This piece carries a servo motor on its machine and holds the front bearing and shaft seal. Measure from the mounting face, rearward positive.

- Machine: 110 H7 through bore; four M8 bolts on a 145 mm circle, at 45 degrees; 130 mm square pad.
- Housing: aluminium, end face at 14, bore 117 H7, barrel 124 across, four M5 threads 16 deep at radius 65.5, first at 31.5 degrees. The joint takes a 1.5 mm O-ring.
- Bearing: 52 outside, from 5.5 to 26.1. A retainer 76 across presses on its rear face, drawn forward by three M5 x 30 screws at radius 32.
- Seal: 40 x 7, from -6 to 1.
- The winding's insulating wall, radius 53.5 to 55.5, begins at 28.

The bearing brings 1,250 N radially and up to 520 N axially. The body reaches about 80 °C, and the outside gets splashed. 6,000 a year.

The bearing must keep its fit when hot. Aluminium would open the 52 mm seat by about 0.03 mm over 60 K; grey iron grows nearly as the bearing does, and sand casting suits 6,000 a year.

The plate is 12 mm thick and 130 mm square. The pilot is 109.98 mm and stands 5.5 mm high. The 117 js7 spigot and the bearing seat both open to the rear, so they can be turned in one chucking and stay concentric. An O-ring groove lies in the spigot.

The 76 mm hub ends at 25.9, which leaves the bearing 0.2 mm proud for the retainer to clamp. It leaves about 3 mm of iron on each side of the retainer's screw holes. Six cast ribs tie it to the rim.

The housing screws' heads lie in counterbores 6.5 mm deep, below the mounting face. The retainer's screws also enter from the front, in 10.5 mm bores with room for a sealing plug of resin.

CAD program (CadQuery, mm):

```python
"""Front flange."""

from math import radians, tan
import cadquery as cq

FRAME = 130
HOUSING_Z = 14
TIE_R, TIE_ANGLE = 65.5, 31.5  # the four housing screws
LEAD_IN, EDGE_BREAK = 0.5, 0.3
STOCK = 2
CLEAR = {3: 3.4, 4: 4.5, 5: 5.5}  # ISO 273 clearance holes
GROOVE_W = 2.15
GROOVE_DEPTH = 1.15
REGISTER_D = 117
FLANGE_T, CORNER_D, CORNER_ROUND, CAST_ROUND = 12, 168, 3, 1.2
PILOT_D, PILOT_H, PILOT_LAND = 109.98, 5.5, 2.5  # the pilot of the common 130 mm servo flange, 110 h7
MOUNT_PCD, MOUNT_D = 145, 9  # its bolt circle, for four M8
SPOT_D, SPOT_DEPTH = 17, 1.5  # seats for the bolts' washers
BOSS_D, RECESS = 50, 1.5
TIE_BORE_D, TIE_BORE_DEPTH = 10, 6.5
SEAL_D = 40
SEAL_W = 7
SEAL_Z = -6
FRONT_BEARING, FRONT_BEARING_Z = (25, 52, 20.6), 5.5  # 3205
SEAT_PLAY = 0.01  # bearing bores are H7
FLANGE_BACK, FLANGE_GROOVE = 20.3, 16  # the spigot's end and its O-ring
FLANGE_HUB_END = FRONT_BEARING_Z + FRONT_BEARING[2] - 0.2  # the bearing stands proud for its retainer
FLANGE_HUB_D, FLANGE_FLOOR, THROAT_D = 76, 3.5, 43
SEAL_STOP_D, SEAL_STOP_END = 37, 2.5
RIM_BORE, RIBS, RIB_W, RIB_H, CAST_FILLET = 106, 6, 5, 8, 3  # the ribbed pocket round the hub
RETAINER_R = 32
RETAINER_ANGLE = 90
FILLER_D = 10.5
RETAINER_SCREW_Z = 2
BARREL_D = 124
COLUMN_R = 7


def slope(height, angle):
    return height * tan(radians(angle))


def turned(points):
    """A solid turned about Z from the (r, z) points of half its section."""
    return cq.Workplane("XZ").polyline(points).close().revolve(360, (0, 0, 0), (0, 1, 0))


def around(body, radius, count, angle):
    """Copies of a body on a circle about Z, the first at the given angle."""
    shape = body.val()
    return cq.Workplane("XY").polarArray(radius, angle, 360, count).eachpoint(lambda loc: shape.moved(loc), True)


def o_ring_groove(d, z):
    """The four corners of an O-ring groove that starts at z in a spigot of diameter d, in the order of rising z."""
    r, floor = d / 2, d / 2 - GROOVE_DEPTH
    return [(r, z), (floor, z), (floor, z + GROOVE_W), (r, z + GROOVE_W)]


def shield_ribs(inner, outer, floor):
    """Radial ribs that stand on an end shield's floor."""
    top = RIB_W / 2 - slope(RIB_H, 3)
    one = (
        cq.Workplane("YZ")
        .workplane(offset=inner)
        .polyline([(-RIB_W / 2, floor), (RIB_W / 2, floor), (top, floor + RIB_H), (-top, floor + RIB_H)])
        .close()
        .extrude(outer - inner)
    )
    return around(one, 0, RIBS, 180 / RIBS)


def flange_casting():
    """The front flange as cast. It parts on the stock of the mounting face."""
    front, floor, seat, back = -PILOT_H - STOCK, RECESS - PILOT_H, HOUSING_Z + STOCK, FLANGE_BACK + STOCK
    land, boss, bore, hub = PILOT_D / 2 - PILOT_LAND, BOSS_D / 2, SEAL_STOP_D / 2 - STOCK, FLANGE_HUB_END + STOCK
    plate = cq.Sketch().rect(FRAME, FRAME).circle(CORNER_D / 2, mode="i").vertices().fillet(CORNER_ROUND)
    casting = (
        cq.Workplane("XY")
        .workplane(offset=-STOCK)
        .placeSketch(plate)
        .extrude(FLANGE_T + STOCK, taper=1)
        .faces(">Z")
        .edges()
        .fillet(CAST_ROUND)
    )
    # Pilot and seal boss, with the shallow recess between them
    casting = casting.union(turned([
        (0, -STOCK), (PILOT_D / 2 + STOCK + 0.5, -STOCK), (PILOT_D / 2 + STOCK + 0.3, front), (land + 1, front), (land, -PILOT_H), (land - RECESS, floor),
        (boss + RECESS, floor), (boss, -PILOT_H), (boss - 1, front), (0, front)]))
    # Raised seat for the housing, with a pad round each housing screw, and the spigot
    raised = turned([
        (0, FLANGE_T), (BARREL_D / 2, FLANGE_T), (BARREL_D / 2 - 0.2, seat), (REGISTER_D / 2 + STOCK, seat),
        (REGISTER_D / 2 + STOCK - 0.2, back), (0, back)])
    pad = turned([(0, FLANGE_T), (COLUMN_R, FLANGE_T), (COLUMN_R - 0.2, seat), (0, seat)])
    casting = casting.union(raised).union(around(pad, TIE_R, 4, TIE_ANGLE))
    # Ribbed pocket, hub and stepped bore
    pocket = turned([
        (FLANGE_HUB_D / 2, back), (FLANGE_HUB_D / 2 + 1, FLANGE_FLOOR), (RIM_BORE / 2 - 1, FLANGE_FLOOR), (RIM_BORE / 2, back),
    ]).faces("<Z").edges().fillet(CAST_FILLET)
    hub_end = turned([(0, back), (FLANGE_HUB_D / 2, back), (FLANGE_HUB_D / 2 - 0.3, hub), (0, hub)])
    stepped_bore = turned([
        (0, front), (bore, front), (bore - 0.3, -STOCK), (bore, FRONT_BEARING_Z + STOCK), (FRONT_BEARING[1] / 2 - STOCK - 0.6, FRONT_BEARING_Z + STOCK),
        (FRONT_BEARING[1] / 2 - STOCK, hub), (0, hub)])
    return (
        casting.cut(pocket)
        .union(hub_end)
        .union(shield_ribs(FLANGE_HUB_D / 2 - 1, RIM_BORE / 2 + 1, FLANGE_FLOOR))
        .cut(stepped_bore)
    )


seal, seat, spigot = SEAL_D / 2, (FRONT_BEARING[1] + SEAT_PLAY) / 2, REGISTER_D / 2

# Turned: pilot, mounting face, housing seat, spigot, bearing seat and seal seat
flange = flange_casting().intersect(turned([
    (seal + LEAD_IN, -PILOT_H), (PILOT_D / 2 - LEAD_IN, -PILOT_H), (PILOT_D / 2, LEAD_IN - PILOT_H), (PILOT_D / 2, 0), (FRAME, 0), (FRAME, HOUSING_Z),
    (spigot, HOUSING_Z), *o_ring_groove(REGISTER_D, FLANGE_GROOVE), (spigot, FLANGE_BACK - 1), (spigot - LEAD_IN, FLANGE_BACK),
    (FLANGE_HUB_D / 2 + 5, FLANGE_BACK), (FLANGE_HUB_D / 2 + 5, FLANGE_HUB_END), (seat + LEAD_IN, FLANGE_HUB_END), (seat, FLANGE_HUB_END - LEAD_IN),
    (seat, FRONT_BEARING_Z), (THROAT_D / 2, FRONT_BEARING_Z), (THROAT_D / 2, SEAL_STOP_END), (SEAL_STOP_D / 2, SEAL_STOP_END),
    (SEAL_STOP_D / 2, SEAL_Z + SEAL_W), (seal, SEAL_Z + SEAL_W), (seal, LEAD_IN - PILOT_H)]))

mount_hole = turned([
    (0, 0), (MOUNT_D / 2 + LEAD_IN, 0), (MOUNT_D / 2, LEAD_IN), (MOUNT_D / 2, FLANGE_T - SPOT_DEPTH),
    (SPOT_D / 2, FLANGE_T - SPOT_DEPTH), (SPOT_D / 2, 2 * FLANGE_T - SPOT_DEPTH), (0, 2 * FLANGE_T - SPOT_DEPTH)])
tie_hole = turned([
    (0, 0), (TIE_BORE_D / 2 + EDGE_BREAK, 0), (TIE_BORE_D / 2, EDGE_BREAK), (TIE_BORE_D / 2, TIE_BORE_DEPTH),
    (CLEAR[5] / 2, TIE_BORE_DEPTH), (CLEAR[5] / 2, FLANGE_BACK), (0, FLANGE_BACK)])
retainer_hole = turned([
    (0, -PILOT_H), (FILLER_D / 2, -PILOT_H), (FILLER_D / 2, RETAINER_SCREW_Z), (CLEAR[5] / 2, RETAINER_SCREW_Z),
    (CLEAR[5] / 2, FLANGE_HUB_END + STOCK), (0, FLANGE_HUB_END + STOCK)])
flange = (
    flange.cut(around(mount_hole, MOUNT_PCD / 2, 4, 45))
    .cut(around(tie_hole, TIE_R, 4, TIE_ANGLE))
    .cut(around(retainer_hole, RETAINER_R, 3, RETAINER_ANGLE))
)

result = flange
```
